Where a robot's cable conduit ends, the bundle inside it must be held, or every arm movement would pull at the plugs. Design the holder; each robot has one at either end of the conduit.

- It is clamped under a panel by the conduit gland: M25 thread, with a hexagon nut 30 mm across flats and 4 mm high below the holder. Thread left for the holder: up to 5 mm.
- The nut must go in from the side once the holder is in place.
- The bundle, 17 mm across in its sleeve, comes straight down the gland's axis. Tie it about 25 mm below the panel with a cable tie up to 5 mm wide.
- Holder and gland together must drop through an opening 46 × 38 mm with rounded ends.
- 2,000 a year, without a press tool.

The tie point lies on the gland's axis, but the nut is in the way. So the bracket is an eye with a tongue that goes out past the nut, bends back under it at 45° and then runs down along the bundle, 8.5 mm from the axis, where a 17 mm bundle just touches it.

It is laser cut from 2 mm DC01 steel, bent twice and zinc plated. The inside bend radius equals the sheet's thickness. With a flat toward the tongue, the nut clears it by 1.4 mm and slides in from the open sides. It can't be turned there, as its corners stand 17.3 mm from the axis and the tongue leaves them 17.0 mm: hold the nut and screw the gland into it. After bending it reaches 20.2 mm from the axis. The opening's half-length is 23 mm, but its rounded end leaves only 21.2 mm at the tongue's edges, so the tongue passes by 1 mm; the 34 mm eye passes the 38 mm width.

The tongue is 16 mm wide. Two upright slots, 6 × 3 mm and 8 mm apart, take the tie at 25 mm depth, and the tongue ends at 32 mm.

The part in build123d (millimetres):

```python
"""Cable bracket. The gland's nut clamps its eye; its tongue reaches round the nut to the bundle"""

import math
from build123d import *

AHEAD = (1, 0, 0)
LEFT = (0, 1, 0)
FITTING_THREAD = 25
BRACKET_THICK, BRACKET_EYE, BRACKET_WIDTH, BRACKET_REACH, BRACKET_SLANT, BRACKET_LENGTH = 2, 34, 16, 21, 45, 32  # cable bracket under each gland's nut
TRUNK_D, TIE_Z, TIE_SLOT, TIE_PITCH = 17, -25, (6, 3), 8  # the bundle that is tied to it


def pierce(d, places):
    with Locations([p[:2] for p in places]):
        Circle(d / 2, mode=Mode.SUBTRACT)


def bend_corners(sketch, inner, outer, thick):
    """Rounds a sheet's section: one thickness inside each bend, two outside."""
    for corners, radius in ((inner, thick), (outer, 2 * thick)):
        fillet([sketch.vertices().sort_by_distance((*c, 0))[0] for c in corners], radius)


def tie_slots():
    with BuildSketch(mode=Mode.PRIVATE) as plan:
        with GridLocations(TIE_PITCH, 0, 2, 1):
            SlotOverall(*TIE_SLOT, rotation=90)
    return plan.sketch


def bracket_section():
    """Corners of the face toward the cables: the eye's rim, two bends and the tip."""
    knee = -BRACKET_THICK - (BRACKET_REACH - TRUNK_D / 2) / math.tan(math.radians(BRACKET_SLANT))
    return [(-BRACKET_EYE / 2, -BRACKET_THICK), (BRACKET_REACH, -BRACKET_THICK), (TRUNK_D / 2, knee), (TRUNK_D / 2, -BRACKET_LENGTH)]


def bracket_plan(length):
    with BuildSketch(mode=Mode.PRIVATE) as plan:
        Circle(BRACKET_EYE / 2)
        Rectangle(BRACKET_WIDTH, length, align=(Align.CENTER, Align.MIN))
        pierce(FITTING_THREAD + 0.4, [(0, 0)])
    return plan.sketch


t, (rim, heel, knee, tip) = BRACKET_THICK, bracket_section()
outer_heel = (heel[0] + t * math.tan(math.radians(90 + BRACKET_SLANT) / 2), 0)
outer_knee = (knee[0] + t, knee[1] - t * math.tan(math.radians(BRACKET_SLANT) / 2))
with BuildPart() as part:
    with BuildSketch(Plane.YZ) as section:
        Polygon(rim, heel, knee, tip, (tip[0] + t, tip[1]), outer_knee, outer_heel, (rim[0], 0), align=None)
        bend_corners(section, [heel, outer_knee], [outer_heel, knee], t)
    extrude(amount=BRACKET_EYE, both=True)
    extrude(bracket_plan(BRACKET_EYE), -t, mode=Mode.INTERSECT)
    with BuildSketch(Plane.YZ):
        add(section.sketch_local)
        Rectangle(FITTING_THREAD + 2, 2 * t, mode=Mode.SUBTRACT)
        split(bisect_by=Plane.YZ)
    extrude(amount=BRACKET_WIDTH / 2, both=True)
    extrude(Plane((0, TRUNK_D / 2, TIE_Z), x_dir=AHEAD, z_dir=LEFT) * tie_slots(), t, mode=Mode.SUBTRACT)

result = part.part
```
